- Grips a clamp's bar when pushed, carries it along, and slides back freely when the push ends. Two work stacked together.
- Bar: hardened steel, 22 mm high to h9, 8 mm wide, edges rounded 1.5 mm, lightly oiled.
- Push: 3,100 N on the pair, 29 mm above the bar's axis, from two steel noses that touch between 4.5 and 6.5 mm either side of the middle.
- Return: two springs, 9 mm across, 24 N each at rest, centred 19 mm above and 16.2 mm below the axis.
- It must grip from a friction of 0.1 on, and lose little travel in doing so.
- Room: 21 mm across, but only 15.2 mm between two ribs that stand 26 to 30 mm above the bar's axis.
- Life: 5,000 full pushes or more.
- 100,000 a year.

A plate with a close slot tilts under an offset push and bites the bar's top and bottom edges. At 4 mm thick, with a slot 22.15 mm high, it tilts 2° and its biting edges lie 4.8 mm apart. It locks from 4.8 / (2 × 29) = 0.08. More play would cost travel, so the slot is broached to keep it between 0.1 and 0.2 mm.

Each plate takes 1,550 N. Its edges then press on the bar with 1,550 × 29 / 4.8 = 9.4 kN, which the two 6 mm webs beside the slot carry at about 195 MPa in tension alone. But the edges bite at the plate's faces, 2 mm off its middle, and at the webs' lower ends this bending adds 9,400 × 2 / 32 = 585 MPa or so, which makes about 780 MPa. The slot's corners see more, so the plate is C45, hardened to 48 to 54 HRC, with a tensile strength of some 1,550 MPa or more.

It is 20.4 mm wide, to clear the room. The head narrows to 14 mm, to pass between the ribs with 0.6 mm a side, which still covers both noses. The outline is stamped, with rounded corners, and tumbled before broaching.

The part in CadQuery (millimetres):

```python
"""Drive plate."""

import cadquery as cq

BAR_R = 1.5
PLATE_T, PLATE_W, SLOT_W, SLOT_H = 4, 20.4, 8.4, 22.15  # the broach and the h9 bar keep the play between 0.1 and 0.2
DRIVE_HEAD = 7
DRIVE_PLATE = [(PLATE_W / 2, -20.5, 3), (PLATE_W / 2, 17, 4), (DRIVE_HEAD, 24, 4), (DRIVE_HEAD, 32.5, 2)]


def both_sides(half):
    """The corners of a symmetric outline from those of its right half."""
    return [(x, y) for x, y, _ in half] + [(-x, y) for x, y, _ in reversed(half)]


plate = (
    cq.Workplane("XY")
    .polyline(both_sides(DRIVE_PLATE))
    .close()
    .extrude(PLATE_T / 2, both=True)
)
for x, y, radius in DRIVE_PLATE:
    plate = (
        plate.edges("|Z")
        .filter(lambda e: abs(abs(e.Center().x) - x) < 0.01 and abs(e.Center().y - y) < 0.01)
        .fillet(radius)
    )

slot = cq.Workplane("XY").box(SLOT_W, SLOT_H, PLATE_T).edges("|Z").fillet(BAR_R)

result = plate.cut(slot)
```
